Behind the service hatch of a gas sampler, a moving cable bundle is coupled to the fixed base. This part holds the fixed halves of two couplings. Datum: the base floor, and the midpoint between two M3 threads in it, 14 mm apart in a line parallel to the hatch.

- Nine-pin D socket, upright, centre 45 mm above the floor: body opening 19 × 11 mm, screws 25 mm apart.
- Bulkhead union for nitrogen, M8, centre 17 mm up; its nut is 13 mm across flats.
- Both face the hatch, in a plane 12 mm behind the threads.
- The plug is pushed in by hand with up to 40 N.
- Room: 30 mm wide between a pump and a valve, 80 mm high.
- One per instrument, 200 a year; dry air.

Two panel-mounted couplings above a floor ask for an angle: laser-cut 5052-H32, 2 mm thick, folded once. It needs no coating in a dry base.

The back is 66 mm high and 24 mm wide, inside the 30 mm gap. The union sits below and the socket above, so the union's nut and the socket's flange stay about 5 mm apart. Holes are 8.3 mm for the union, and an 11 × 19 mm window with two 3.1 mm holes for the socket.

The 18 mm foot points to the hatch, with two 3.4 mm holes 12 mm from the back.

The highest stress is in the foot, beside the bend. There, 40 N on a 45 mm lever gives 1,800 N mm on a section 24 mm wide and 2 mm thick, or 113 MPa. 5052-H32 yields near 190 MPa. The push tips the angle backward about the bend, 8 mm from the screws, so each screw holds about 113 N.

The part in FreeCAD (millimetres):

```python
"""Link bracket. The origin is on the floor at the middle of the back's rear face, 12 mm behind the datum; +X points to the hatch."""

import math

import FreeCAD as App
import Part
from FreeCAD import Vector

CLEAR = {2.5: 2.9, 3: 3.4, 4: 4.5, 5: 5.5, 6: 6.3, 8: 8.3, 16: 16.3}  # clearance holes by thread; from M6 on, for panel fittings
DSUB_CUT = (19, 11)
DSUB_SCREW = 12.5
BRACKET_T = 2
LINK_BRACKET = (24, 66, 18)
LINK_BRACKET_HOLES = [(12, -7), (12, 7)]
LINK_SOCKET_Z, LINK_UNION_Z = 45, 17  # bus, nitrogen


def folded(t, along_x, along_y):
    """The section of a square bend with an inside radius of t; its outer corner is the origin."""
    c = 2 * t  # centre of both bend radii
    outer = c - 2 * t * math.sqrt(0.5)
    inner = c - t * math.sqrt(0.5)
    edges = [
        Part.makeLine(Vector(c, 0, 0), Vector(along_x, 0, 0)),
        Part.makeLine(Vector(along_x, 0, 0), Vector(along_x, 0, t)),
        Part.makeLine(Vector(along_x, 0, t), Vector(c, 0, t)),
        Part.Arc(Vector(c, 0, t), Vector(inner, 0, inner), Vector(t, 0, c)).toShape(),
        Part.makeLine(Vector(t, 0, c), Vector(t, 0, along_y)),
        Part.makeLine(Vector(t, 0, along_y), Vector(0, 0, along_y)),
        Part.makeLine(Vector(0, 0, along_y), Vector(0, 0, c)),
        Part.Arc(Vector(0, 0, c), Vector(outer, 0, outer), Vector(c, 0, 0)).toShape(),
    ]
    return Part.Face(Part.Wire(edges))


def link_bracket_cuts():
    height, width = DSUB_CUT
    socket = Part.makeBox(BRACKET_T, width, height, Vector(0, -width / 2, LINK_SOCKET_Z - height / 2))
    corners = [e for e in socket.Edges if e.BoundBox.XLength > BRACKET_T / 2]
    cuts = [socket.makeFillet(2, corners)]
    for z in (LINK_SOCKET_Z - DSUB_SCREW, LINK_SOCKET_Z + DSUB_SCREW):
        cuts.append(Part.makeCylinder(3.1 / 2, BRACKET_T, Vector(0, 0, z), Vector(1, 0, 0)))
    cuts.append(Part.makeCylinder(CLEAR[8] / 2, BRACKET_T, Vector(0, 0, LINK_UNION_Z), Vector(1, 0, 0)))
    return cuts


size = LINK_BRACKET
foot_holes = LINK_BRACKET_HOLES
d = CLEAR[3]
upright = link_bracket_cuts()

section = folded(BRACKET_T, size[2], size[1])
part = section.translated(Vector(0, -size[0] / 2, 0)).extrude(Vector(0, size[0], 0))
for x, y in foot_holes:
    part = part.cut(Part.makeCylinder(d / 2, BRACKET_T + 2, Vector(x, y, -1)))
for cutter in upright:
    part = part.cut(cutter)

result = part.removeSplitter()
Part.show(result)
```
